- Covers the openings in one flank of a pool cleaner's debris basket; the other flank is its mirror image. 60,000 a year.
- Datum: lower front corner of the openings, on the flank's flat inner face; u rearward, v up, mm.
- The openings together reach to (0, 0), (0, 125), (195, 143), (194, 114) and (16, 17), with one bar across.
- The flat face goes on about 6.5 mm beyond them at the top and rear, 6.5 to 9 mm along the floor (more toward the front), over 8 mm at the sloping lower front edge, and over 17 mm in front.
- Frame: polypropylene.
- Grains over 0.15 mm stay in. Flow is outward; up to 6 kPa when clogged.
- Hosed down after each run; chlorine, salt.

The panel has five corners and follows the openings with a margin of about 4.5 mm at the top and rear, 4.5 to 7 mm along the floor, 6.5 to 7.5 mm at the sloping lower front edge, and 5.5 mm in front. That leaves a land for a continuous heat weld and still about 2 mm to the basket's inside corners, so the cloth never climbs them. It comes out about 205 mm long, 147 mm high in front and 36 mm at the rear.

Polypropylene filter fabric 0.3 mm thick with 0.1 mm openings keeps back the grains asked for. It melts together with the frame, which nylon or polyester would not, and stands the pool's chlorine and salt. On the inner face, the outward flow presses it on frame and bar instead of peeling it off.

The cloth is flat and has no right or wrong side, so the same cut piece, turned over, fits the other flank. One steel-rule die therefore makes all 60,000.

The part in FreeCAD (millimetres):

```python
"""Side mesh. Drawn in y, forward, and z, up; the brief's datum lies at (52, 96), so u = 52 - y and v = z - 96."""

import math
import FreeCAD as App
import Part
from FreeCAD import Vector

BASKET_Y = 72.9
BASKET_REAR = -151
BASKET = [(BASKET_Y, 56.8), (60, 59.5), (30, 103.5), (BASKET_REAR, 205), (BASKET_REAR - 1, 249), (BASKET_Y, 228)]  # y and z
MESH_T = 0.3


def shifted(points, by):
    """A closed outline of corners (u, v), grown all round."""
    way = math.copysign(1, sum(a[0] * b[1] - b[0] * a[1] for a, b in zip(points, [*points[1:], points[0]])))
    out = []
    for a, p, b in zip([points[-1], *points], points, [*points[1:], points[0]]):
        u = Vector(p[0] - a[0], p[1] - a[1], 0).normalize()
        v = Vector(b[0] - p[0], b[1] - p[1], 0).normalize()
        step = Vector(u.y + v.y, -u.x - v.x, 0) * (way * by / (1 + u.dot(v)))
        out.append((p[0] + step.x, p[1] + step.y))
    return out


def sketch(points):
    """A face from corners (u, v)."""
    corners = [Vector(u, v, 0) for u, v in points]
    return Part.Face(Part.makePolygon([*corners, corners[0]]))


SIDE_MESH = shifted([(62, 65), *BASKET[2:5], (62, 229)], -4.5)  # y and z

panel = sketch(SIDE_MESH).extrude(Vector(0, 0, MESH_T))

result = panel
Part.show(result)
```
